Each of the two driven wheels of a 319 kg cleaning robot needs a body between its axle and a bonded rubber tyre of 200 mm outside and 164 mm inside diameter, 64 mm wide. Along the axle from the frame's outer face, the tyre's middle lies at 55 mm, a bearing housing of 56 mm diameter reaches out to 50 with a 96 mm flange up to 10, and the 20 mm shaft has a 25 mm shoulder at 54 and ends at 79.5 with an M6 thread for a 32 mm end washer. A 6 mm key with 14 mm of straight flank, between 57 and 77, stands 2.5 mm out of the shaft and brings up to 42 N m; the wheel carries up to 1.6 kN on wet floors, and 1,000 are needed a year.

The tyre has to sit close to the bearings, so that its load bends the axle little. So the rim is a deep cup: a barrel 64 mm wide with a 6 mm wall, and a web set toward the outside. The recess, 152 mm across and 31 mm deep, swallows the end of the bearing housing and leaves 4 mm in front of it.

The web is 26 mm thick, from the shaft's shoulder to 0.5 mm beyond its end, so the end washer clamps the wheel and not the shaft. That length also holds the whole key. At 42 N m the key pushes with 4,200 N on 2.5 × 14 mm, or 120 MPa, which 6061-T6 bears.

Eight 25 mm holes on a 96 mm circle take out about 0.28 kg and leave nearly 12 mm between them. Everything but these holes and the broached keyway is round, so the part is turned from aluminium bar, which needs no tooling at this volume.

CAD program (CadQuery, mm):

```python
"""Wheel rim."""

import cadquery as cq

RAIL_X = 220
TRACK = 550
WHEEL_W = 64
RIM_D = 164
AXLE_D = 20
KEY = (6, 6, 20)
KEY_IN_HUB = 2.8
HUB_AT = 54
HUB_L = 26
RIM_HOLES, RIM_HOLES_D, RIM_HOLE_D = 8, 96, 25


def half_section(*corners):
    """A turned piece's section from its corners, each a diameter and a height."""
    return cq.Workplane("XZ").polyline([(d / 2, z) for d, z in corners]).close()


def keyway(z0, z1):
    """DIN 6885 keyway of a hub on a 20 mm shaft."""
    return cq.Workplane("XY", origin=(0, 0, z0)).box(
        AXLE_D / 2 + KEY_IN_HUB, KEY[0], z1 - z0, centered=(False, True, False)
    )


RIM_Z = TRACK / 2 - RAIL_X - WHEEL_W / 2

inside, outer, hub_end = RIM_D - 12, RIM_Z + WHEEL_W, HUB_AT + HUB_L

holes = (
    cq.Workplane("XY", origin=(0, 0, HUB_AT))
    .polarArray(RIM_HOLES_D / 2, 0, 360, RIM_HOLES)
    .circle(RIM_HOLE_D / 2)
    .extrude(HUB_L)
)

rim = (
    half_section(
        (AXLE_D + 1, HUB_AT),
        (inside, HUB_AT),
        (inside, RIM_Z + 1),
        (inside + 2, RIM_Z),
        (RIM_D, RIM_Z),
        (RIM_D, outer),
        (inside, outer),
        (inside - 14, hub_end),
        (AXLE_D, hub_end),
        (AXLE_D, HUB_AT + 0.5),
    )
    .revolve(360, (0, 0, 0), (0, 1, 0))
    .cut(keyway(HUB_AT, hub_end))
    .cut(holes)
)

result = rim
```
